This is the cover for the right forearm of a life-size figure whose hand stays on a handlebar. It takes no load beyond handling. One is needed a year, for indoor use.

Measure from the elbow's axis, z up along the forearm, y to the back. The bone is a 20 mm square tube on z. M4 stand-offs on its two sides end at x = ±40, z = -135 and at x = ±30, z = -215.

The elbow bends forward from 25 to 92 degrees. An actuator is pinned to the forearm at y = -28, z = -41, with a boss of 8 mm radius; at full bend it lies straight forward from there, and its tube is 18 mm thick. The wrist joint is at z = -303. Its eye is 25 mm across and tilts up to 35 degrees, so leave it free. The cover is put on before hand and elbow are joined.

With both ends of the bone free at assembly, a closed sleeve will do, and there is no joint to hide. I print it in PETG with a 2.5 mm wall, lying on its back so that the layers run along the arm, then fill and paint it.

It tapers from 96 mm wide below the elbow to 64 mm at the wrist. The lower edge is at z = -276, which leaves 27 mm to the wrist's centre; the tilting eye reaches 12.5 mm of that.

The upper edge is slanted. In front it drops to about z = -90, because the bent elbow lays the actuator across there at about z = -40, with 9 mm of tube below its axis. At the back nothing folds in, so the edge rises to about z = -66 and covers more of the bone.

Four inner pads meet the stand-offs, with 4 mm of plastic under each sunk screw head.

CAD program (CadQuery, mm):

```python
"""Forearm shell."""

import math
import cadquery as cq

WALL = 2.5
FOREARM_ROWS = [(-276, -32, 32, -28, 28, 2.3), (-250, -34, 34, -30, 29, 2.2), (-195, -42, 42, -38, 32, 2.1), (-130, -48, 48, -46, 34, 2.1), (-56, -46, 46, -48, 29, 2.1)]
ARM_TUBE = 20
SHELL_GRIP = 4  # under each shell screw's head
X, Z = cq.Vector(1, 0, 0), cq.Vector(0, 0, 1)
FOREARM_POSTS = [(way * (ARM_TUBE / 2) + Z * z, way, long) for z, long in ((-135, 30), (-215, 20)) for way in (X, X * -1)]


def between(rows, z):
    """The row at z, on smooth curves through the given rows that never overshoot them."""
    k = max(i for i in range(len(rows) - 1) if i == 0 or rows[i][0] <= z)
    rate = lambda i: [(b - a) / (rows[i + 1][0] - rows[i][0]) for a, b in zip(rows[i], rows[i + 1])]
    slope = lambda i: rate(0) if i == 0 else rate(i - 1) if i == len(rows) - 1 else [2 * p * q / (p + q) if p * q > 0 else 0 for p, q in zip(rate(i - 1), rate(i))]
    h = rows[k + 1][0] - rows[k][0]
    t = (z - rows[k][0]) / h
    return [(1 + 2 * t) * (1 - t) ** 2 * a + t * (1 - t) ** 2 * h * p + t * t * (3 - 2 * t) * b + t * t * (t - 1) * h * q for a, b, p, q in zip(rows[k], rows[k + 1], slope(k), slope(k + 1))]


def rim(row, turn):
    """The point of a row's outline that lies so many radians round from its back."""
    z, x0, x1, y0, y1, n = row
    u, v = math.sin(turn), math.cos(turn)
    r = (abs(u) ** n + abs(v) ** n) ** (-1 / n)
    return cq.Vector((x0 + x1 + (x1 - x0) * r * u) / 2, (y0 + y1 + (y1 - y0) * r * v) / 2, z)


def skin(rings):
    smooth = lambda ring: cq.Wire.assembleEdges([cq.Edge.makeSpline(ring, periodic=True, parameters=list(range(len(ring) + 1)))])
    return cq.Workplane(obj=cq.Solid.makeLoft([smooth(ring) for ring in rings]))


def body(rows, wall=0, count=12, around=20):
    """A smooth solid along z through the rows; with a wall, the room inside it, open at both ends."""
    first, last = rows[0][0], rows[-1][0]
    rings = []
    for k in range(count):
        z = first + (last - first) * k / (count - 1)
        row, ahead = between(rows, z), between(rows, z + 0.1)
        slopes = [abs(w - v) / 0.1 for v, w in zip(row[1:5], ahead[1:5])]
        row[1:5] = [v + wall * sign * math.hypot(1, slope) for v, slope, sign in zip(row[1:5], slopes, (1, -1, 1, -1))]
        row[0] += bool(wall) * ((k == count - 1) - (k == 0)) / 2
        rings.append([rim(row, 2 * math.pi * i / around) for i in range(around)])
    return skin(rings)


def trim(plane, curve, closing, reach=400):
    """The waste to cut away, which lies between a curved trim line and the corners that close it."""
    waste = cq.Workplane(plane).moveTo(*curve[0]).spline(curve[1:], includeCurrent=True)
    for corner in closing:
        waste = waste.lineTo(*corner)
    return waste.close().extrude(reach, both=True)


def hollow(rows, posts):
    """The room in a shell, less a conical pad for each stand-off."""
    room = body(rows, WALL)
    for at, to, long in posts:
        room = room.cut(cq.Workplane(obj=cq.Solid.makeCone(6, 6 + 40 * 0.6, 40, at + to * long, to)))
    return room


def screw_seats(posts, hole=4.6):
    """A clearance hole and a counterbore for the screw's head at each stand-off."""
    return [cq.Workplane(obj=cq.Solid.makeCylinder(r, 60, at + to * (long + start), to)) for at, to, long in posts for r, start in ((hole / 2, -1), (4.4, SHELL_GRIP))]


# a limb's shell is printed on its back, with its length along x
LYING = cq.Location(cq.Plane(origin=(0, 0, 0), xDir=(0, -1, 0), normal=(1, 0, 0)))


def make_forearm_shell():
    shell = (
        body(FOREARM_ROWS)
        .cut(hollow(FOREARM_ROWS, FOREARM_POSTS))
        .cut(trim("YZ", [(-65, -94), (-25, -85), (15, -70), (65, -59)], [(65, -40), (-65, -40)]))
    )
    for seat in screw_seats(FOREARM_POSTS):
        shell = shell.cut(seat)
    return cq.Workplane(obj=shell.val().moved(LYING))


result = make_forearm_shell()
```
